A prosthetic foot needs a soft outer form that fits a size 26 shoe, looks like a right foot, and protects the carbon springs inside. Measure up from the floor, and fore and aft from the ankle's axis. The forefoot spring is 53 mm wide and 4 mm thick at its tip, which lies 150 mm ahead with its underside 8 mm up. The heel spring is 38 mm wide and 5 mm thick and ends 52 mm behind, underside 23 mm up. A knitted sock, 1.7 mm thick, covers both. Either end may press down with 1,226 N, and the springs must stay free to bend. The clinic levers the form on and off. Water, grit and -5 to 45 °C are normal; yearly need 1,500.

Shape and softness point to moulded rubber, and EPDM of 80 Shore A stands water and weather. The difficulty is the core: the shell is hollow with a narrower opening, so it must be peeled off after moulding. Sides and arch are therefore only 2.1 mm thick. Under heel and ball, where the springs press, the sole is 4 mm.

No glue holds it. At the front the rubber reaches 8 mm back over the forefoot spring's tip, and at the rear a lip snaps 3 mm over the end of the heel spring. Between these the shell is open inside, so the springs can bend.

The outside is about 250 mm long, with five toes, and its heel stands some 14 mm off the floor, to suit a shoe's heel. The opening is 92 mm up, and a bead, 1.5 mm proud and 4 mm high, stiffens its edge against tearing when the shell is levered on. At the front the instep slopes out 0.8 mm for each millimetre down, and would swallow most of a bead that ran straight down: measured level, only some 0.7 mm would stand proud, and under 2 mm of its height would show. The bead therefore follows the slope, and its crest stands 1.5 mm proud, square to the rubber, all round.

The part in build123d (millimetres):

```python
"""Foot shell."""

import functools
import math
from bisect import bisect
from collections import namedtuple
from itertools import accumulate
from build123d import *

KEEL_END = (-19.2, 139.8)
KEEL_SLOPE = 45
KEEL_T = 12
KEEL_RUN, KEEL_BOW, KEEL_FALL, KEEL_SOLE, KEEL_ROCKER, KEEL_TIP = 57, 31, 15, 112, 141, 21
KEEL_TOE_W = 53
KEEL_TIP_T = 4
HEEL_LAP, HEEL_BOW, HEEL_TURN, HEEL_TAIL = (70, 102), 200, 18, 49
KEEL_TOE_R = 22
TOE_POCKET = 8
HEEL_LOCK = 3
SHELL_TOP, SHELL_BEAD, SHELL_BEAD_H = 92, 1.5, 4
SHELL_T, SOLE_T, SOCK_T = 2.1, 4, 1.7  # sides and arch are thin enough to be peeled off the core
SOLE_ARCH, SOLE_BLEND = (-90, 0), 20
SHELL_ROWS = [(52, 96, -70, 96, -31, 31, 0.5, 2.5, 2.3), (54, 72, -79, 85, -32, 31, 0.47, 2.5, 2.35), (60, 52, -86, 76, -34, 32, 0.42, 2.6, 2.4), (64, 34, -91, 68, -35, 33, 0.38, 2.7, 2.35),
              (56, 19, -94, 62, -35, 33, 0.35, 2.7, 2.2), (30, 14, -97, 57, -35, 33, 0.33, 2.7, 2.05), (-20, 13, -101, 51, -35, 34, 0.33, 2.7, 1.9), (-65, 7, -109, 44, -37, 35, 0.34, 2.9, 1.9),
              (-105, 1.2, -121, 37, -39, 39, 0.38, 3.1, 2), (-135, 0, -138, 29, -36, 39, 0.45, 3.1, 2.3), (-157, 2, -158, 22.5, -27, 36, 0.5, 3, 2.6), (-176, 6, -176, 17.5, -6, 29, 0.5, 2.6, 2.6)]
TOES = [(22, -187, 10.5, 17), (5, -185, 8, 22), (-8, -178, 7.5, 23), (-19.5, -168, 7, 20), (-30, -156, 6.5, 15)]  # x, tip, radius, height of the root
TOE_L, TOE_LIFT, TOE_TAPER = 46, 4.5, 12
UP = (0, 0, 1)


def sin(degrees):
    return math.sin(math.radians(degrees))


def cos(degrees):
    return math.cos(math.radians(degrees))


Corner = namedtuple("Corner", "u v radius")


def outline(plane, *points):
    """A closed sketch. A point with a third number is reached by an arc of that radius, a list of points by a spline; a Corner is filleted."""
    with BuildSketch(plane) as sketch:
        with BuildLine():
            here = points[0]
            for step in (*points[1:], points[0]):
                if isinstance(step, list):
                    Spline(here, *step)
                    step = step[-1]
                elif len(step) == 3 and not isinstance(step, Corner):
                    RadiusArc(here, step[:2], step[2])
                elif math.dist(here, step[:2]) > 1e-6:
                    Line(here, step[:2])
                here = step[:2]
        make_face()
        for u, v, radius in (step for step in points if isinstance(step, Corner)):
            fillet(sketch.vertices().sort_by_distance((u, v, 0))[0], radius)
    return sketch.sketch


def half_section(*points):
    """Radius and height of a turned piece."""
    return outline(Plane.XZ, *points)


def hoop(py, pz, qy, qz, x0, x1, widest, full_p, full_q, count):
    """The two halves of a section from p to q in the side view and x0 to x1 across. Fullness 2 is an ellipse, 3 is nearly square."""
    p, q = Vector(0, py, pz), Vector(0, qy, qz)
    middle, fine = p + (q - p) * widest, []
    for k in range(361):
        end, n = (q, full_q) if k < 180 else (p, full_p)
        along, across = abs(cos(k / 2)), abs(sin(k / 2))
        r = (along**n + across**n) ** (-1 / n)
        fine.append(middle + (end - middle) * (along * r) + Vector((x1 - x0) / 2 * across * r, 0, 0))
    run = [0, *accumulate((b - a).length for a, b in zip(fine, fine[1:]))]
    spots = [(bisect(run, s := run[-1] * k / count) - 1, s) for k in range(1, count)]
    side = [fine[i] + (fine[i + 1] - fine[i]) * ((s - run[i]) / (run[i + 1] - run[i])) for i, s in spots]
    ways = [Vector(way * run[-1] / count, 0, 0) for way in (1, -1)]
    halves = [[q, *side, p], [Vector(-v.X, v.Y, v.Z) for v in (p, *side[::-1], q)]]
    return [Edge.make_spline([v + Vector((x0 + x1) / 2, 0, 0) for v in points], ways[::k], parameters=list(range(count + 1)), scale=False) for points, k in zip(halves, (1, -1))]


def even(rows, count):
    """Rows at even steps, on curves that pass through the given ones and never overshoot them."""
    steps = [math.dist(a[:6], b[:6]) for a, b in zip(rows, rows[1:])]
    rates = [[(v - u) / h for u, v in zip(a, b)] for a, b, h in zip(rows, rows[1:], steps)]
    slopes = [rates[0], *([2 * p * q / (p + q) if p * q > 0 else 0 for p, q in zip(a, b)] for a, b in zip(rates, rates[1:])), rates[-1]]
    out = []
    for i in range(count):
        s, k = i * sum(steps) / (count - 1), 0
        while k < len(steps) - 1 and s > steps[k]:
            s, k = s - steps[k], k + 1
        t, h = s / steps[k], steps[k]
        out.append([(1 + 2 * t) * (1 - t) ** 2 * a + t * (1 - t) ** 2 * h * p + t * t * (3 - 2 * t) * b + t * t * (t - 1) * h * q for a, b, p, q in zip(rows[k], rows[k + 1], slopes[k], slopes[k + 1])])
    return out


def inset(rows, wall):
    """The rows of the room inside a wall; a negative wall gives a skin outside."""
    out = []
    for k, row in enumerate(rows):
        before, after = rows[max(k - 1, 0)], rows[min(k + 1, len(rows) - 1)]
        way = Vector(row[2] - row[0], row[3] - row[1]).normalized()
        moves = [Vector(after[i] - before[i], after[i + 1] - before[i + 1]) for i in (0, 2)]
        rises = [abs(m.cross(way).Z) for m in moves]
        p, q = (wall * min(m.length / rise, 3.5) for m, rise in zip(moves, rises))
        rise = rises[0] + (rises[1] - rises[0]) * row[6]
        left, right = (wall * math.hypot(1, (after[i] - before[i]) / rise) for i in (4, 5))
        out.append([row[0] + way.X * p, row[1] + way.Y * p, row[2] - way.X * q, row[3] - way.Y * q, row[4] + left, row[5] - right, *row[6:]])
    return out


def lofted(rows, count=12):
    return Solid.make_loft([Wire([half.trim(t, t + 0.5) for half in hoop(*row, count) for t in (0, 0.5)]) for row in rows])


def travel(start, heading, *moves):
    """Stations (y, z, heading) along straights (a length) and bows (radius, degrees)."""
    stations = [(*start, heading)]
    for move in moves:
        y, z, heading = stations[-1]
        if isinstance(move, tuple):
            chord, middle = 2 * move[0] * abs(sin(move[1] / 2)), heading + move[1] / 2
            stations.append((y + chord * cos(middle), z + chord * sin(middle), heading + move[1]))
        else:
            stations.append((y + move * cos(heading), z + move * sin(heading), heading))
    return stations


def beside(station, left, on=0):
    y, z, heading = station
    return y - left * sin(heading) + on * cos(heading), z + left * cos(heading) + on * sin(heading)


KEEL = travel(KEEL_END, -KEEL_SLOPE, KEEL_RUN, (KEEL_BOW, KEEL_SLOPE + KEEL_FALL - 180), KEEL_SOLE, (KEEL_ROCKER, -KEEL_FALL - 3), KEEL_TIP - 15)
HEEL = travel(beside(KEEL[2], KEEL_T / 2, HEEL_LAP[1]), KEEL_FALL, HEEL_LAP[1] - HEEL_LAP[0], (HEEL_BOW, -HEEL_TURN), HEEL_TAIL)
TOE_Y, HEEL_Y = KEEL[5][0] + 0.5, HEEL[3][0] - 0.5


def foot_rows(wall=0):
    """Inside the wall, the sole is thicker under the heel and the ball of the foot."""
    heel, sole = SHELL_ROWS[2][1], SHELL_ROWS[4][1]
    rows = inset(even(SHELL_ROWS, 22), wall)
    shares = [min((heel - z) / (heel - sole), max(SOLE_ARCH[0] - y, y - SOLE_ARCH[1]) / SOLE_BLEND, 1) for y, z, *_ in rows]
    return [[y, z + bool(wall) * (SOLE_T - SHELL_T) * max(share, 0), *rest] for (y, z, *rest), share in zip(rows, shares)]


def toe(r, length):
    tip, middle = r - 1.3, length + 1.3
    section = half_section((0, 0), (r + 0.5, 0), (r, length - 7), (tip * cos(TOE_TAPER), middle + tip * sin(TOE_TAPER)), (0, middle + tip, -tip))
    return Solid.revolve(section.face(), 360, Axis.Z)


def rim_bead(top, low):
    """The rolled edge of the shell's opening. It follows the rubber's slope from the top section to the low one."""
    spots = [top.outer_wire() @ (k / 40) for k in range(40)]
    outward = [(spots[k - 1] - spots[(k + 1) % 40]).cross(Vector(UP)).normalized() for k in range(40)]
    way = math.copysign(1, outward[0].dot(spots[0] - top.center()))
    below = [low.outer_wire().closest_points(spot)[0] for spot in spots]
    slopes = [Vector(b.X - a.X, b.Y - a.Y, -SHELL_BEAD_H) for a, b in zip(spots, below)]  # their length keeps the bead's width square to the rubber
    laps = [(0.3, 0), (0.9, 0.2), (1, 0.5), (0.9, 0.8), (0.3, 1)]  # shares of its width and height
    return Solid.make_loft([Wire([Edge.make_spline([spot + slope * down + normal * (way * SHELL_BEAD * out * slope.length / SHELL_BEAD_H) for spot, slope, normal in zip(spots, slopes, outward)], periodic=True)]) for out, down in laps])


@functools.cache
def foot_form():
    body = lofted(foot_rows(), 16)
    with BuildPart() as lower:  # its top is the section at the bead's foot
        add(body)
        split(bisect_by=Plane.XY.offset(SHELL_TOP - SHELL_BEAD_H), keep=Keep.BOTTOM)
    with BuildPart() as foot:
        add(body)
        split(bisect_by=Plane.XY.offset(SHELL_TOP), keep=Keep.BOTTOM)
        add(rim_bead(*(piece.faces().filter_by(GeomType.PLANE).sort_by(Axis.Z)[-1] for piece in (foot.part, lower.part))))
        for x, tip, r, root in TOES:
            end, start = Vector(x, tip + r, r + TOE_LIFT - (r - 6.5) / 3), Vector(0.88 * x, tip + TOE_L + r, root)
            add(Plane(start, x_dir=(start - end).cross(Vector(1, 0, 0)), z_dir=end - start) * toe(r, (end - start).length))
    return foot.part


def shell_seats(lining):
    """The toe pocket, and the lip that snaps over the heel spring, with a lining of this thickness."""
    gap = SOCK_T - lining
    with BuildPart() as seats:
        with Locations((0, TOE_Y + TOE_POCKET + lining, -5)):
            Box(100, 40, 50, align=(Align.CENTER, Align.MAX, Align.MIN))
        with BuildSketch(Plane.XY.offset(beside(KEEL[5], KEEL_T / 2 - KEEL_TIP_T)[1] + 1.1 + gap)):
            with Locations((0, TOE_Y - gap)):
                RectangleRounded(KEEL_TOE_W + 2 * gap, 100, KEEL_TOE_R + gap, align=(Align.CENTER, Align.MIN))
        extrude(amount=-30, mode=Mode.SUBTRACT)
        y, z = HEEL_Y - HEEL_LOCK - lining, HEEL[3][1] + 0.2 + gap
        extrude(outline(Plane.YZ, (y, z), (y + 25, z), (y + 25, z + 20 + 2 * lining), (y, z + 1.5 + 2 * lining)), 50, both=True)
    return seats.part


@functools.cache
def foot_room():
    form, seats = lofted(foot_rows(SHELL_T)[:-1], 16), shell_seats(0)
    with BuildPart() as room:
        add(form)
        add(seats, mode=Mode.SUBTRACT)
    return room.part


form, room = foot_form(), foot_room()
with BuildPart() as shell:
    add(form)
    add(room, mode=Mode.SUBTRACT)

result = shell.part
```
